- Datum: the frame's rear end face and the shaft axis; angles anticlockwise from horizontal, seen from the shaft's tip.
- Job: closes a servo motor's frame, holds the bearing that locates the shaft, and carries the encoder.
- Bearing 26 x 8, front face 1.85 mm ahead of the datum. It brings 86 N radially, 158 N rearward and 64 N forward. A plate behind clamps its outer ring, with M3 screws at radius 17.5 and 90°, 210°, 330°.
- Encoder ring, bore 42.7, standing 6 mm behind the datum; M2.5 screws at radius 19 and 40°, 140°, 270°.
- Frame 60 mm square, bore 55 mm; M3 cap screws at radius 31, 59° and every 90°. Rear cover: M3 at radius 31, 31° and every 90°.
- A board with a 32 mm bore ends 2.8 mm ahead; three wires soldered at radius 23.7, 75° to 105°, leave upward.
- M4 keys pass the corners, on a 70 mm circle.
- 100,000 a year, IP65. Liquid sealant closes the joint to the frame, and a gasket the one to the rear cover. The power lead cover's gasket lies across the top side, from the frame to 4.5 mm behind the datum.

One turned casting keeps the bearing true to the frame and the encoder true to the bearing. A380 die casting suits the many pockets; both sides are then turned, and the holes drilled and tapped.

The plate is 5 mm thick, with corners scooped for the M4 keys. The H6 bearing bore is 7.85 mm deep, so the ring stands 0.15 mm proud and the clamping plate surely bears on it. In front, a lip 1.2 mm thick and bored to 21 mm takes the forward pull. The boss round it is 31 mm, which passes inside the board.

Pockets 2.3 mm deep lighten the front, and six ribs 6 mm wide remain where the clamping plate's M3 and the encoder's M2.5 threads go. The spigot is 2 mm long and broken for 24 mm at the top, where the wires pass. A curved pocket, 6.4 wide, keeps metal away from their solder joints. A 42.6 mm pilot, 1 mm high, centres the encoder ring.

The model, in build123d:

```python
"""Rear bracket. Die casting that carries the locating bearing and the encoder; z = 0 lies on the frame.

z points ahead, to the shaft's tip, and y upward. Names ending in _X are places along the shaft, counted from the motor's mounting face.
"""

import math
from build123d import *

SQUARE = 60
FLANGE_T = 6.5
CAST_DRAFT = 1.5
CORE_DRAFT = 4
LEAD_IN = 0.5
EDGE_BREAK = 0.3
REGISTER_PLAY = 0.01  # off the spigot's diameter; with h6, about g6
SCOOP_AT, SCOOP_R, SHOULDER_R = 26.5, 6.3, 3
SCREW_CIRCLE_R = 31
HOUSING_SCREW_ANGLE = 59
COVER_SCREW_ANGLE = 90 - HOUSING_SCREW_ANGLE
M3 = 3
M3_CLEAR = 3.4
M25 = 2.5
FRAME_L = 67
FRAME_FRONT_X = -FLANGE_T
FRAME_REAR_X = FRAME_FRONT_X - FRAME_L
STATOR_D = 55
BRACKET_T = 5
BRACKET_REAR_X = FRAME_REAR_X - BRACKET_T
BRACKET_SPIGOT_H = 2
SPIGOT_WALL = 2.2
SPIGOT_GAP_W, PHASE_RELIEF_W = 24, 6.4  # keep the bracket clear of the phase pads and the wires' bare ends
BRACKET_BOSS_D, BRACKET_WEB_Z, BRACKET_RIB_W = 31, -2.3, 6
POCKET_CORNER_R, POCKET_FLOOR_R = 1.5, 0.8
ENCODER_PILOT_D, ENCODER_PILOT_H = 42.6, 1
ENCODER_SEAT_X = BRACKET_REAR_X - ENCODER_PILOT_H
REAR_D = 26
REAR_W = 8
REAR_NIP = 0.15  # the outer ring stands so far out of its seat, and the retainer clamps it onto the lip
REAR_BEARING_X = ENCODER_SEAT_X - REAR_NIP
REAR_SHOULDER_X = REAR_BEARING_X + REAR_W
LIP_T, LIP_D = 1.2, 21
RETAINER_SCREW_R = 17.5
RETAINER_ANGLES = (90, 210, 330)
PHASE_PAD_R, PHASE_PAD_ANGLES = 23.7, (75, 90, 105)  # U, V, W
BASE_SCREW_R, BASE_ANGLES = 19, (40, 140, 270)


def polar(radius, angle):
    return radius * math.cos(math.radians(angle)), radius * math.sin(math.radians(angle))


def tan(angle):
    return math.tan(math.radians(angle))


HOUSING_SCREWS = [polar(SCREW_CIRCLE_R, HOUSING_SCREW_ANGLE + 90 * k) for k in range(4)]
COVER_SCREWS = [polar(SCREW_CIRCLE_R, COVER_SCREW_ANGLE + 90 * k) for k in range(4)]
RETAINER_SCREWS = [polar(RETAINER_SCREW_R, a) for a in RETAINER_ANGLES]
BASE_SCREWS = [polar(BASE_SCREW_R, a) for a in BASE_ANGLES]


def body_outline():
    """The square with its four corners scooped out for the mounting screws."""
    with BuildSketch() as outline:
        Rectangle(SQUARE, SQUARE)
        with GridLocations(2 * SCOOP_AT, 2 * SCOOP_AT, 2, 2):
            Circle(SCOOP_R, mode=Mode.SUBTRACT)
        fillet(outline.vertices(), SHOULDER_R)
    return outline.sketch


def kidney_pockets(mouth, floor, inner_d, outer_d, rib_w, rib_angles):
    """The ring between a bearing boss and a spigot, parted by ribs, from z = mouth to z = floor."""
    with BuildPart() as pockets:
        with BuildSketch(Plane.XY.offset(mouth)) as ring:
            Circle(outer_d / 2)
            Circle(inner_d / 2, mode=Mode.SUBTRACT)
            for angle in rib_angles:
                Rectangle(outer_d, rib_w, rotation=angle, align=(Align.MIN, Align.CENTER), mode=Mode.SUBTRACT)
            fillet(ring.vertices(), POCKET_CORNER_R)
        extrude(amount=floor - mouth, taper=CORE_DRAFT)
        fillet(pockets.edges().filter_by_position(Axis.Z, floor - 0.01, floor + 0.01), POCKET_FLOOR_R)
    return pockets.part


def turned(points):
    """A half section through (radius, z), to be revolved about z."""
    with BuildSketch(Plane.XZ) as section:
        with BuildLine():
            Polyline(*points, close=True)
        make_face()
    return section.sketch


BRACKET_POCKET = (BRACKET_WEB_Z, BRACKET_BOSS_D, STATOR_D - 2 * SPIGOT_WALL, BRACKET_RIB_W, RETAINER_ANGLES + BASE_ANGLES)
LIP_Z = REAR_SHOULDER_X - FRAME_REAR_X  # in the rear bracket


def phase_relief(mouth):
    """Pocket opposite the phase wires' solder joints, from z = mouth down to the bracket's web."""
    with BuildPart() as relief:
        with BuildSketch(Plane.XY.offset(mouth)):
            with BuildLine():
                pads = ThreePointArc(*[polar(PHASE_PAD_R, angle) for angle in PHASE_PAD_ANGLES])
            SlotArc(pads, PHASE_RELIEF_W)
        extrude(amount=mouth - BRACKET_WEB_Z, dir=(0, 0, -1), taper=CORE_DRAFT)
        fillet(relief.edges().group_by(Axis.Z)[0], POCKET_FLOOR_R)
    return relief.part


def bracket_casting(stock):
    """The bracket's body; stock lies on both faces, the spigot and the encoder's pilot."""
    with BuildPart() as casting:
        extrude(Plane.XY.offset(stock) * body_outline(), -BRACKET_T - 2 * stock, taper=CAST_DRAFT)
        lean, ring_r, boss_r = stock and tan(CORE_DRAFT), (STATOR_D - REGISTER_PLAY) / 2 + stock, BRACKET_BOSS_D / 2
        ring_end, ring_in = BRACKET_SPIGOT_H + stock, STATOR_D / 2 - SPIGOT_WALL
        revolve(turned([(ring_in + stock * tan(CORE_DRAFT), stock), (ring_r + BRACKET_SPIGOT_H * lean, stock), (ring_r, ring_end), (ring_in + ring_end * tan(CORE_DRAFT), ring_end)]), Axis.Z)
        with BuildSketch(Plane.XY.offset(stock)):  # the phase wires pass the spigot here
            Rectangle(SPIGOT_GAP_W, SQUARE, align=(Align.CENTER, Align.MIN))
        extrude(amount=BRACKET_SPIGOT_H, taper=-CORE_DRAFT, mode=Mode.SUBTRACT)
        boss_end = LIP_Z + LIP_T + stock
        revolve(turned([(0, stock), (boss_r - stock * tan(CORE_DRAFT), stock), (boss_r - boss_end * tan(CORE_DRAFT), boss_end), (0, boss_end)]), Axis.Z)
        pilot_r, pilot_end = ENCODER_PILOT_D / 2 + stock, -BRACKET_T - ENCODER_PILOT_H - stock
        revolve(turned([(0, -BRACKET_T), (pilot_r + ENCODER_PILOT_H * lean, -BRACKET_T), (pilot_r, pilot_end), (0, pilot_end)]), Axis.Z)
        add(kidney_pockets(stock, *BRACKET_POCKET), mode=Mode.SUBTRACT)
        add(phase_relief(stock), mode=Mode.SUBTRACT)
    return casting.part


seat = -BRACKET_T - ENCODER_PILOT_H
with BuildPart() as bracket:
    add(bracket_casting(0))
    revolve(turned([(0, LIP_Z + LIP_T), (LIP_D / 2, LIP_Z + LIP_T), (LIP_D / 2, LIP_Z), (REAR_D / 2, LIP_Z), (REAR_D / 2, seat + LEAD_IN),
                    (REAR_D / 2 + LEAD_IN, seat), (0, seat)]), Axis.Z, mode=Mode.SUBTRACT)
    spigot_r = (STATOR_D - REGISTER_PLAY) / 2
    revolve(turned([(spigot_r - LEAD_IN, BRACKET_SPIGOT_H), (spigot_r + LEAD_IN, BRACKET_SPIGOT_H), (spigot_r + LEAD_IN, BRACKET_SPIGOT_H - 2 * LEAD_IN)]), Axis.Z, mode=Mode.SUBTRACT)
    chamfer(bracket.edges().filter_by(GeomType.CIRCLE).group_by(Axis.Z)[0].sort_by(SortBy.RADIUS)[-1], EDGE_BREAK)
    with Locations(*HOUSING_SCREWS):
        Hole(M3_CLEAR / 2)
    with Locations(*COVER_SCREWS, *RETAINER_SCREWS):
        Hole(M3 / 2)
    with Locations(*BASE_SCREWS):
        Hole(M25 / 2)

result = bracket.part
```
